A spring balancer has a 40 mm chromed rod that slides out through a lid, and it needs this part to keep the rod straight. Two bronze bushes, 46 mm outside and 30 long, do the sliding, with about 0.07 mm of play on the rod. The lid has a 64 mm bore, 48 mm long, and four M6 threads on an 82 mm circle in its outer face.

On the rod's inner end, up to 440 mm inward of the inner bush, sits a piston that must stay clear of a wall 5 mm away. Outside, a nut on the rod comes within 25 mm of the lid's face; inside, there is a free space of 108 mm diameter for 150 mm beyond the lid's bore. Side forces are small, mostly the piston's weight. Clay dust outside, 400 pieces a year.

What keeps the piston off the wall is the distance between the bushes. The lid's own 48 mm would not take both, so the guide is a cartridge 110 mm long that reaches 54 mm past the lid into the free space. The bushes span 101 mm, and their 0.07 mm of play becomes 0.07 x 440 / 101 = 0.3 mm at the piston, against 5 available.

One 46 mm bore runs right through, cut in a single pass, so both bushes line up. Pressing them in already closes them a little; a second press fit in the lid would squeeze them onto the rod. The body is therefore 63.96 mm and slides into the 64 mm bore. A flange of 100 mm, 8 thick, holds it with four M6 screws and stays well below the nut.

Against the clay dust, the flange's outer face has a seat of 50 mm, 7 deep, for a pressed-in wiper 40 x 50 x 7, with its lip outward. Without it the outer bush would lie open at the mouth, and the rod would carry grit into it. The outer bush is pressed in first and sits 8 mm deep, just behind the seat. At 1 mm deep it would lengthen the span by 7 mm, which the piston doesn't need, and leave the wiper no room.

It is turned from a C45 blank, oiled, and has its four holes drilled in a jig.

The part in OpenSCAD (millimetres):

```openscad
// Rod guide.

$fn = 180;

LEAD_IN = 1;
PLAY = 0.04;
CLEARANCE = 6.6;  // M6
ROD_GUIDE = 64;
ROD_GUIDE_LENGTH = 110;
ROD_GUIDE_FLANGE = [100, 8];  // it slides into the lid and is screwed down, so that nothing more squeezes its bushes
ROD_GUIDE_CIRCLE = 82;
BALANCER_BUSH = 46;
ROD_WIPER = [50, 7];  // the seat of a wiper 40 x 50 x 7, which keeps clay dust from the bushes; the outer one sits 8 deep, behind it
eps = 0.01;

module ring(circle, count, start = 0) {
    for (k = [0 : count - 1])
        rotate([0, 0, start + 360 * k / count])
            translate([circle / 2, 0, 0])
                children();
}

// The half section of the turned piece: radius, z.
module section() {
    flange = ROD_GUIDE_FLANGE[0] / 2;
    top = ROD_GUIDE_FLANGE[1];
    bottom = top - ROD_GUIDE_LENGTH;
    seat = ROD_WIPER[0] / 2;
    floor_z = top - ROD_WIPER[1];
    r = (ROD_GUIDE - PLAY) / 2;
    bore = BALANCER_BUSH / 2;

    polygon([
        [bore, bottom + LEAD_IN],
        [bore + LEAD_IN, bottom],
        [r - LEAD_IN, bottom],
        [r, bottom + LEAD_IN],
        [r, 0],
        [flange, 0],
        [flange, top - 1],
        [flange - 1, top],
        [seat + LEAD_IN, top],
        [seat, top - LEAD_IN],
        [seat, floor_z],
        [bore + LEAD_IN, floor_z],
        [bore, floor_z - LEAD_IN]
    ]);
}

module rod_guide() {
    difference() {
        rotate_extrude() section();
        ring(ROD_GUIDE_CIRCLE, 4, 45)
            translate([0, 0, -eps])
                cylinder(d = CLEARANCE, h = ROD_GUIDE_FLANGE[1] + 2 * eps);
    }
}

rod_guide();
```
